- Fixed tube in a water mixing valve. It guides the blend up along a thermostat, and its lower end is one side of the cold-water port.
- Datum: the dome's clamping face, pointing down.
- Dome bore above the face and liner bore below it: both 50.8. The liner's end clamps 2 mm below the face, inside a 56 mm recess.
- A piston in the liner has a rim 44.8 across and 8.9 high above a 50.76 shoulder. The rim must enter the sleeve with a small bleed, and the shoulder must stop on the sleeve's end, 11 below the face.
- Thermostat: 30 across, from about 41 above the face upward; its bulb is 75 long.
- The blend returns down outside, through a 60 mm bore; the dome's roof is 139 above the face.
- Up to 200 L/min, 82 °C, drinking water.

The piston's rim must enter without touching, so the sleeve has to be true to the liner. Pilots of 50.77 above and below a 2 mm flange fit the two 50.8 bores, and clamping the flange holds the sleeve without a fastener. It is turned from phosphor bronze tube, with pilot, throat and end face kept true to each other.

The throat is 45 mm, 0.2 over the rim, which leaves a bleed of 14 mm². It is 12 long, so the 8.9 mm rim stays within it when the shoulder lands on the end face.

Above the throat the bore narrows to 42. Round the 30 mm thermostat that leaves 679 mm², so 200 L/min flows past the bulb at about 5 m/s. Outside, a 48 mm diameter leaves 1018 mm² for the way down. The top stands 112 above the clamping face. It covers nearly the whole bulb and leaves 27 mm under the roof for the water to turn.

CAD program (CadQuery, mm):

```python
"""Sleeve, upright as in the valve. The dome's clamping face, the brief's datum, is at z = -37."""

import cadquery as cq

EDGE, LEAD = 0.4, 1  # broken edge, height of the taper from throat to bore
BLEND = 3
LAND_1 = (68, -33, -46)
SOCKET_TOP = -37
BORE = 50.8
SLEEVE_END, SLEEVE_TOP, SLEEVE_D, SLEEVE_BORE, SLEEVE_FLANGE_D, SLEEVE_PLAY = -48, 75, 48, 42, 54.5, 0.03
THROAT_D = 45
THROAT_L = 12
LINER_TOP = -39


def turned(*profile):
    """A solid of revolution about z from (diameter, z) points."""
    return (
        cq.Workplane("XZ")
        .polyline([(d / 2, z) for d, z in profile])
        .close()
        .revolve(360, (0, 0, 0), (0, 1, 0))
    )


PILOT_D = BORE - SLEEVE_PLAY
SLEEVE_OUT = [(SLEEVE_D - 2 * EDGE, SLEEVE_TOP), (SLEEVE_D, SLEEVE_TOP - EDGE), (SLEEVE_D, LAND_1[1] + BLEND), (PILOT_D, LAND_1[1]), (PILOT_D, SOCKET_TOP),
              (SLEEVE_FLANGE_D, SOCKET_TOP), (SLEEVE_FLANGE_D, LINER_TOP), (PILOT_D, LINER_TOP), (PILOT_D, SLEEVE_END + EDGE), (PILOT_D - 2 * EDGE, SLEEVE_END)]
SLEEVE_IN = [(THROAT_D, SLEEVE_END), (THROAT_D, SLEEVE_END + THROAT_L), (SLEEVE_BORE, SLEEVE_END + THROAT_L + LEAD), (SLEEVE_BORE, SLEEVE_TOP)]

result = turned(*SLEEVE_OUT, *SLEEVE_IN)
```
